A garden robot's electronics tub needs its upper closure, hosed at IPX5. Datum: ground under the rear axle; x forward, z up, mm.

- Tub rim at z 156, x -110 to 402, |y| to 140. Ø4 seal cord in a groove 3 deep. Screw bosses: (-120, ±84), (-72/44/128/246, ±151.5), (338, ±150), (413.5, ±45).
- Inside, cutter and lift need z 227 at x 140 to 240, |y| to 45, and z 221 at x 115 to 217, |y| to 105. The cutter's links, |y| to 27, need z 227 at x 240, falling to z 192 at x 325.
- Above: a tray at z 234 (228 behind x 113); the cover's underside at z 233, x 178 to 274, |y| from 53; Ø7.4 screw heads down to z 229.8 at (196, ±74) and (236, ±118).
- Resting at z 171: handle, screwed at (-100, ±92) and (-66, ±90), the rear pair pulling 280 N each; cover, at (16, ±114).
- Cable sockets screwed at (-51, -71/19/55), z 181.5.
- Ø12 grommets at x -78, y -60, 30, 66; M12 vent at y -19.
- 20,000 a year.

The lid has to seal, clear a moving cutter and carry the handle. It is injection moulded in PP-GF30 with a 3.5 mm wall.

A low plate at z 171 carries the handle, and a dome rises to z 232, 1 mm under the cover. Its underside, at 228.5, clears the cutter by 1.5 mm. Two gutters, 4 mm deep and 12 mm wide at the floor, pass under the inner screw heads with 1.8 mm to spare. They run out over the dome's sides, so water drains. The wall follows them at full thickness.

The flat flange squeezes the 4 mm cord to 3 mm. Each of the 14 screws has a broad ear with two gussets, which spread its pull along the seal. The rear pair is 168 mm apart, the span to watch in the water test.

The handle and cover screws go into bosses that hang inside. Their holes are 14 mm deep and blind, with 2.5 mm left below, so they can't leak.

CAD program (CadQuery, mm):

```python
"""Lid."""

import math
import cadquery as cq

STOUT = 3.5
WALL = 3
SIDES = (-1, 1)  # right, left
TAPPING = {2.9: (2.3, 3.3, 6), 3.9: (3.1, 4.3, 7.6), 4.8: (3.8, 5.3, 9)}
BAY_Y = 163
POD_SCREWS = [(196, 74), (236, 118)]
TAIL_SCREWS = [(16, 114)]
HANDLE_FEET = [(-100, 92), (-66, 90)]
TUB_PLAN = [(-110, 0), (-110, 108, 14), (-86, 140, 14), (340, 140, 30), (402, 66, 30), (402, 0)]
RIM_Z = 156
LID_Z = 171
DOME_Z = 232
GUTTER_W, GUTTER_DEPTH, GUTTER_LEAN = 12, 4, 30
LID_SCREWS = [(-120, 84, 180), (-72, 151.5, 90), (44, 151.5, 90), (128, 151.5, 90), (246, 151.5, 90), (338, 150, 72), (413.5, 45, 0)]  # x, y, direction of the ear
GROMMET_X = -78
LEAD_Y = {"charge": -60, "head": 66, "panel": 30}
VENT_AT = (-78, -19)
GROMMETS = [(GROMMET_X, y) for y in LEAD_Y.values()]
COUPLER_X = -39
COUPLER_Z = 188
COUPLER_D = 13
COUPLER_EAR = (-12, -11)


def slope(degrees):
    return math.tan(math.radians(degrees))


def paired(spots):
    """Each spot on the right and on the left."""
    return [(p[0], s * p[1]) for p in spots for s in SIDES]


def both(half):
    """The whole outline from its left half, which starts and ends on the centre line. A corner is (x, y) or (x, y, radius)."""
    return half[1:-1] + [(p[0], -p[1], *p[2:]) for p in half[-2:0:-1]]


def oblong(x0, x1, y0, y1, r=0):
    return [(x0, y0, r), (x1, y0, r), (x1, y1, r), (x0, y1, r)]


def inward(points):
    """The inward normal of each side; side k runs from corner k to the next."""
    pairs = list(zip(points, points[1:] + points[:1]))
    sides = [cq.Vector(q[0] - p[0], q[1] - p[1], 0).normalized() for p, q in pairs]
    way = math.copysign(1, sum(p[0] * q[1] - q[0] * p[1] for p, q in pairs))
    return [cq.Vector(-s.y, s.x, 0) * way for s in sides], way


def moved_in(points, by):
    """The outline with its sides moved inward; corner radii stay concentric."""
    (normals, way), out = inward(points), []
    for k, p in enumerate(points):
        m, n = normals[k - 1], normals[k]
        det = m.x * n.y - m.y * n.x
        r = max(p[2] - math.copysign(1, det * way) * by, 0.6) if len(p) > 2 and p[2] else 0
        out.append((p[0] + by * (n.y - m.y) / det, p[1] + by * (m.x - n.x) / det, r))
    return out


def ring_of(points, z=0):
    """The outline as a wire of lines and corner arcs, at the height z."""
    corners = []
    for k, p in enumerate(points):
        here, before, after = (cq.Vector(q[0], q[1], z) for q in (p, points[k - 1], points[(k + 1) % len(points)]))
        u, v, r = (before - here).normalized(), (after - here).normalized(), p[2] if len(p) > 2 else 0
        if r:
            half = math.acos(u.dot(v)) / 2
            run = r / math.tan(half)
            corners.append([here + u * run, here + (u + v).normalized() * (r / math.sin(half) - r), here + v * run])
        else:
            corners.append([here])
    edges = []
    for c, following in zip(corners, corners[1:] + corners[:1]):
        if len(c) == 3:
            edges.append(cq.Edge.makeThreePointArc(*c))
        edges.append(cq.Edge.makeLine(c[-1], following[0]))
    return cq.Wire.assembleEdges(edges)


def stack(tiers):
    """A loft through (height, outline) tiers."""
    return cq.Workplane(obj=cq.Solid.makeLoft([ring_of(points, z) for z, points in tiers], True))


def prism(points, z0, z1):
    """The outline, drawn from z0 to z1."""
    return cq.Workplane(obj=cq.Solid.extrudeLinear(ring_of(points, z0), [], cq.Vector(0, 0, z1 - z0)))


def leaning(points, at, lean, z0, z1, wall=0):
    """A body from z0 to z1 that has the outline at the height at; its sides lean in by lean (run over rise) and lie wall further in."""
    return stack([(z, moved_in(points, lean * (z - at) + wall * math.hypot(1, lean))) for z in (z0, z1)])


def across(profile, wall=0):
    """A side profile (x, z), drawn across the mower."""
    return prism(moved_in(profile, wall) if wall else profile, -260, 260).rotate((0, 0, 0), (1, 0, 0), 90)


def pegs(spots, z0, z1, d):
    """Round pegs of diameter d from z0 to z1."""
    return cq.Workplane("XY", origin=(0, 0, z0)).pushPoints(spots).circle(d / 2).extrude(z1 - z0)


def boss(at, tip, root, screw):
    r, h = TAPPING[screw][2] / 2, abs(root - tip)
    return cq.Workplane(obj=cq.Solid.makeCone(r, r + h * slope(0.6), h, cq.Vector(at[0], at[1], tip), cq.Vector(0, 0, math.copysign(1, root - tip))))


def pilot(at, tip, floor, screw):
    """A screw's pilot hole, down from tip to floor, with its lead-in and draft."""
    r = TAPPING[screw][0] / 2
    return (
        cq.Workplane("XZ")
        .polyline([(0, tip + 1), (r + 0.4, tip + 1), (r + 0.4, tip), (r, tip - 0.5), (r - (tip - floor) * slope(0.55), floor), (0, floor)])
        .close()
        .revolve(360, (0, 0, 0), (0, 1, 0))
        .translate((at[0], at[1], 0))
    )


def rib(x0, x1, y, tip, root, t):
    """A rib along x, t thick at its tip and drafted toward its root."""
    points = oblong(x0, x1, y - t / 2, y + t / 2)
    return stack([(root, moved_in(points, -abs(root - tip) * slope(0.6))), (tip, points)])


def tub_plan(by=0):
    return moved_in(both(TUB_PLAN), by)


def lid_body(wall):
    low = leaning(tub_plan(), RIM_Z, slope(4), RIM_Z - wall, LID_Z - wall, wall)
    plan = both([(40, 0), (40, 116, 12), (300, 116, 20), (374, 56, 12), (374, 0)])
    hump = across([(43, 162), (120, DOME_Z, 20), (257, DOME_Z, 20), (332, 201, 20), (370, 162)], wall)
    # A gutter clears the head of each inner pod screw, and drains over the dome's side
    (x, y), half, floor = POD_SCREWS[0], GUTTER_W / 2, DOME_Z - GUTTER_DEPTH
    gutter = leaning(oblong(x - half, x + half, y - half, BAY_Y, half - 1), floor, -slope(GUTTER_LEAN), floor - wall, 240, -wall)
    dome = leaning(plan, LID_Z, slope(3), 160, 240, wall).intersect(hump).cut(gutter).cut(gutter.mirror("XZ"))
    return low.union(dome)


def lid_ear(x, y, turn):
    """A broad tab of the flange, with a gusset on each side of its screw."""
    ear = prism([(-11, -19), (5.5, -9, 3), (5.5, 9, 3), (-11, 19)], RIM_Z, RIM_Z + WALL)
    side = across([(-16, RIM_Z + 1), (4.5, RIM_Z + 1), (4.5, RIM_Z + 5), (-11, LID_Z - 2), (-16, LID_Z - 2)])
    for s in SIDES:
        ear = ear.union(rib(-16, 6, s * 6.2, LID_Z, RIM_Z + 1, 2.2).intersect(side))
    return ear.rotate((0, 0, 0), (0, 0, 1), turn).translate((x, y, 0))


COUPLER_SCREWS = [(COUPLER_X + COUPLER_EAR[0], y + COUPLER_EAR[1]) for y in LEAD_Y.values()]
COUPLER_SEAT_Z = COUPLER_Z - COUPLER_D / 2

bosses = paired(HANDLE_FEET + TAIL_SCREWS)

lid = lid_body(0).union(prism(tub_plan(-7), RIM_Z, RIM_Z + WALL))
for p in LID_SCREWS:
    ear = lid_ear(*p)
    lid = lid.union(ear).union(ear.mirror("XZ"))
lid = lid.cut(lid_body(STOUT))

for p in bosses:
    lid = lid.union(boss(p, LID_Z - 16.5, LID_Z - 1, 4.8))
for p in COUPLER_SCREWS:
    lid = lid.union(boss(p, COUPLER_SEAT_Z, LID_Z - 1, 2.9))

for p in bosses:
    lid = lid.cut(pilot(p, LID_Z, LID_Z - 14, 4.8))
for p in COUPLER_SCREWS:
    lid = lid.cut(pilot(p, COUPLER_SEAT_Z, LID_Z, 2.9))
lid = lid.cut(pegs(paired(LID_SCREWS), RIM_Z - 1, RIM_Z + 4, TAPPING[3.9][1]))
lid = lid.cut(pegs(GROMMETS, LID_Z - 4, LID_Z + 1, 12))
lid = lid.cut(pegs([VENT_AT], LID_Z - 4, LID_Z + 1, 12.3))

result = lid
```
